- Closes the open end of a short arm that holds a cable carrier, and keeps dust and moisture out of it.
- The arm is steel box section, 50 wide, 80 high, with a 6 mm wall and outer corners of radius 9. Datum: the middle of its sawn end.
- A bracket is screwed to one of the 80 mm faces, with its last screw 12 mm from the end. Nothing may stand proud of that face.
- No load beyond knocks during fitting.
- Indoors; painted together with the arm.
- 40 are needed each year.

Nothing loads this cap, so it only has to be easy to weld tight. A plug inside the tube would have to fit an opening whose corners vary. A plate on the sawn end doesn't.

I make it half a wall smaller all round: 44 x 74 mm on a 50 x 80 tube. It then covers 3 mm of the wall and leaves a 3 mm step outside, where the weld lies without standing proud of the bracket's face.

Laser-cut S355, the same steel as the arm, 3 mm thick, with corners of radius 6.

CAD program (CadQuery, mm):

```python
"""Carrier arm cap."""

import cadquery as cq

CAP_T = 3
CHAIN_ARM = (50, 80, 6)


def slab(wide, long, thick, radius=5, x=0, y=0, z=0):
    """A rectangle with round corners, standing on z."""
    return (
        cq.Workplane("XY", origin=(x, y, z))
        .rect(wide, long)
        .extrude(thick)
        .edges("|Z")
        .fillet(radius)
    )


section = CHAIN_ARM
thick = CAP_T

cap = slab(section[0] - section[2], section[1] - section[2], thick, section[2])

result = cap
```
